On a harvester head, the main oil lines from the crane meet in a heavy steel block in front of the arch. Two of these parts carry it, and 120 are needed a year.

Heights z are from the head's tilt axis; distances y are from the arch's middle toward the block.
- The arch's flat face is at y = 40 and can be used from z = 510 to 590. Above z = 596 a crown plate reaches out to y = 43.
- The block's mounting plate has its back at y = 155 and spans z = 570 to 624.
- Two 13 mm hoses cross through both supports at y = 62, at z = 550 and 570. They must not chafe.
- Block, fittings and hoses weigh about 30 kg, centred near y = 198. Allow ten times that for jerks of the crane: 1.5 kN on each support.

This is a short cantilever, so it is deepest at the arch: 73 mm there, narrowing to 40 mm at the mounting plate. Both ends stay inside the faces they are welded to, which leaves room for fillets. The lower edge rises toward the block and saves steel where the bending is small.

It is laser-cut from 8 mm S355, which welds readily to the arch. At the root the stress is 1,500 × 158 / (8 × 73² / 6) = 33 MPa.

An 18 × 38 mm window with 8 mm corners lets the two hoses through with 2.5 mm to spare all round. It lies near mid-depth, where bending stress is lowest. The section there still sees only about 45 MPa. The same flat piece serves on both sides, with no folding or machining.

The model, in FreeCAD:

```python
"""Block gusset, drawn flat: x is the distance y from the arch's middle with its sign reversed, so the block lies toward -x; y is the height z from the tilt axis."""

import FreeCAD as App
import Part
from FreeCAD import Vector

RIB_T = 8
ARCH_HALF = 40
CROWN_Z = 596
BLOCK_Y = (-225, -170)
BLOCK_PLATE_T = 15
UNION = (114, -62, 560)


def outline(corners):
    points = [Vector(x, y, 0) for x, y in corners]
    return Part.Face(Part.makePolygon(points + points[:1]))


def window(x0, x1, y0, y1, r):
    box = Part.makeBox(x1 - x0, y1 - y0, RIB_T + 2, Vector(x0, y0, -1))
    upright = [e for e in box.Edges if e.BoundBox.ZLength > RIB_T]
    return box.makeFillet(r, upright)


face = BLOCK_Y[1] + BLOCK_PLATE_T
gusset = outline([(-ARCH_HALF, 515), (-ARCH_HALF, CROWN_Z - 8), (face, 618), (face, 578)]).extrude(Vector(0, 0, RIB_T))
gusset = gusset.cut(window(UNION[1] - 9, UNION[1] + 9, UNION[2] - 19, UNION[2] + 19, 8))

result = gusset
Part.show(result)
```
